- Stops open cardboard box shells at the end of a short belt, where a robot picks them, and carries the photocell that sees them.
- Datum: the top of a 25 mm wide bar across the belt's end, midway between two of its M6 threads, 40 mm apart along x. Shells arrive from -y.
- The shell must stop at y = -95. The belt's end roller has its axis at y = -65.
- The belt's surface lies at z = -9 and runs on beneath.
- Photocell: 32 wide, 12 deep, 17 high, with two holes for M3 25 mm apart. It looks out 12 mm from its foot. The beam must lie 11 mm above the belt, to catch shallow lids.
- Its lead can't go down past the belt.
- The belt can push with up to 320 N. The shells' paper mustn't be marked.
- 120 a year.

Acetal is smooth and soft enough not to mark paper, and a router cuts it from 20 mm plate without tooling. The block reaches forward from the bar to y = -95, so a stopped shell still rests on the belt's flat run, 30 mm before the roller's axis.

A beam 11 mm above the belt is only 2 mm above the block's underside. The cell therefore hangs upside down in a pocket 14 mm deep, with its foot against the roof: 14 − 12 = 2. It stands 3 mm below the block and clears the belt by 6. The pocket, 36 mm wide, is open at the front for the beam.

The 6 mm roof holds two M3 threads. Behind the pocket an 8 x 32 mm slot goes up through the block for the lead. Two 6.6 mm holes take M6 screws into the bar, each with 160 N of the belt's push.

Everything but the threads is cut with the underside up, in one clamping. The front corners are rounded by 6 mm.

The part in OpenSCAD (millimetres):

```openscad
// Shell stop.

$fn = 96;
eps = 0.01;

CLEAR_M6 = 6.6;

GUIDE_THICK = 20;  // of the acetal plate
STOP_FACE = -95;
CELL_Y = -70;
CELL_POCKET = [36, 40, 14];
CELL_POCKET_R = 6;
CELL_WAY = [32, 8];
CELL_WAY_Y = -47;
CELL_POCKET_Y = STOP_FACE - CELL_POCKET_R + CELL_POCKET[1] / 2;

// A block centred in x and y that stands on z = 0; r rounds its upright edges.
module block(size, r) {
    linear_extrude(size[2])
        hull()
            for (x = [-1, 1], y = [-1, 1])
                translate([x * (size[0] / 2 - r), y * (size[1] / 2 - r)])
                    circle(r);
}

// A round-ended slot along y.
module slot(length, width) {
    hull()
        for (y = [-1, 1])
            translate([0, y * (length - width) / 2])
                circle(d = width);
}

module plate() {
    linear_extrude(GUIDE_THICK)
        hull() {
            for (x = [-39, 39])
                translate([x, STOP_FACE + 6])
                    circle(6);
            translate([-45, 0])
                square([90, 14]);
        }
}

module shell_stop() {
    depth = CELL_POCKET[2];

    difference() {
        plate();

        for (x = [-20, 20])
            translate([x, 0, -eps])
                cylinder(d = CLEAR_M6, h = GUIDE_THICK + 2 * eps);

        translate([0, CELL_POCKET_Y, -eps])
            block([CELL_POCKET[0], CELL_POCKET[1], depth + eps], CELL_POCKET_R);

        translate([0, CELL_WAY_Y, -eps])
            linear_extrude(GUIDE_THICK + 2 * eps)
                slot(CELL_WAY[0], CELL_WAY[1]);

        for (x = [-12.5, 12.5])
            translate([x, CELL_Y, depth - eps])
                cylinder(d = 3, h = GUIDE_THICK - depth + 2 * eps);
    }
}

shell_stop();
```
